Round the live heater terminals at each end of a furnace, a ring must let hot air out and keep a 12 mm test finger away, and it alone centres a removable end cover of about 3 kg. Measured outward from the mouth of the furnace's fixed rim, that rim is 417 mm inside, with a 3 mm flared lead-in and then 12 mm of straight wall clear of bolts, while the cover's cap, 415.6 mm inside, has its mouth at 76 mm and its inner face at 103 mm. The ring stays with the cap when the cover is drawn off by hand, and 120 are needed a year.

The ring is part vent, part guard and part locating spigot. I punch it from 1.21 mm DC01 sheet with a cluster tool, roll it, and butt-weld the single seam. Powder coat follows once it is welded into its cap.

It is 100 mm wide and 415.6 mm outside, so it fits the cap directly and enters the fixed rim with 0.7 mm of play all round before coating. It reaches 11 mm into the rim, past the flare and along the straight wall, and 13 mm into the cap.

Both edges stay plain where they bear. At the rim that gives a smooth surface to slide, and at the cap it gives solid metal for spot welds.

Between them lie 18 staggered rows of 3 mm holes at 5 mm pitch, about 4,670 in all. They are far too small for a finger, and the stagger leaves 2 mm of steel between neighbours.

The part in FreeCAD (millimetres):

```python
"""Cover band, about its axis. z = 0 is the edge that enters the fixed rim, 11 inside the rim's mouth; z rises outward, to the cap."""

import FreeCAD as App
import Part
from FreeCAD import Vector
from math import cos, degrees, radians, sin

CAP_T = 1.21
BAND_T = 1.21
CAP_R = 209
BAND_W = 100
BAND_MARGIN = 9
BAND_R = CAP_R - CAP_T  # outside
BAND_HOLE, BAND_PITCH, BAND_HOLES = 3, 5, 260
BAND_RINGS = 18
BAND_SEAM = 0.2  # one strip: the gap at its butt weld, which lies at angle 0
BAND_RING = BAND_PITCH * sin(radians(60))
BAND_STEP = degrees(BAND_PITCH / (BAND_R - BAND_T / 2))

Z = Vector(0, 0, 1)


def radial(angle, r, along):
    """On a cylinder about z, looking outward, with x along the cylinder."""
    outward = App.Rotation(Z, Vector(0, -1, 0), Vector(1, 0, 0), "ZXY")
    return App.Placement(Vector(), App.Rotation(Z, angle)) * App.Placement(Vector(r, 0, along), outward)


def rolled_section(r, t, z0, z1, angle):
    """Section of a sheet that is rolled about z at the inside radius r."""
    corners = [Vector(r, 0, z0), Vector(r + t, 0, z0), Vector(r + t, 0, z1), Vector(r, 0, z1)]
    section = Part.Face(Part.makePolygon(corners + corners[:1]))
    return section.rotated(Vector(), Z, angle)


def opened(strip):
    """A strip's first edge face, its skin and its last edge face."""
    faces = sorted(strip.Faces, key=lambda face: face.CenterOfMass.z)
    # the large faces lead, so that the shell grows in one piece
    skin = sorted(faces[1:-1], key=lambda face: face.Area, reverse=True)
    return faces[0], Part.Compound(skin), faces[-1]


def perforated(rows):
    """One sheet from a pattern of (height, opened strip) that lie edge to edge."""
    (first_z, first), (last_z, last) = rows[0], rows[-1]
    skins = [strip[1].copy().translated(Vector(0, 0, z)) for z, strip in rows]
    sheet = Part.Compound([first[0].translated(Vector(0, 0, first_z)), *skins,
                           last[2].translated(Vector(0, 0, last_z))])
    sheet.sewShape()
    return Part.Solid(sheet.Shells[0])


def band_strip(width, holes=0):
    """A ring of the cover's band, with one row of holes."""
    gap = degrees(BAND_SEAM / BAND_R)
    part = rolled_section(BAND_R - BAND_T, BAND_T, 0, width, gap / 2).revolve(Vector(), Z, 360 - gap)
    if holes:
        corner_r = BAND_HOLE / 2 / cos(radians(30))
        corners = [Vector(corner_r * cos(radians(60 * k)), corner_r * sin(radians(60 * k)), 0) for k in range(6)]
        hole = Part.Face(Part.makePolygon(corners + corners[:1])).extrude(Vector(0, 0, -3 * BAND_T))
        part = part.cut([hole.transformed(radial(180 + (k - (holes - 1) / 2) * BAND_STEP, BAND_R + BAND_T, width / 2).toMatrix())
                         for k in range(holes)])
    return opened(part)


staggered = [band_strip(BAND_RING, BAND_HOLES), band_strip(BAND_RING, BAND_HOLES - 1)]
lap = BAND_MARGIN + BAND_RINGS * BAND_RING

result = perforated([(0, band_strip(BAND_MARGIN)),
                     *[(BAND_MARGIN + k * BAND_RING, staggered[k % 2]) for k in range(BAND_RINGS)],
                     (lap, band_strip(BAND_W - lap))])
Part.show(result)
```
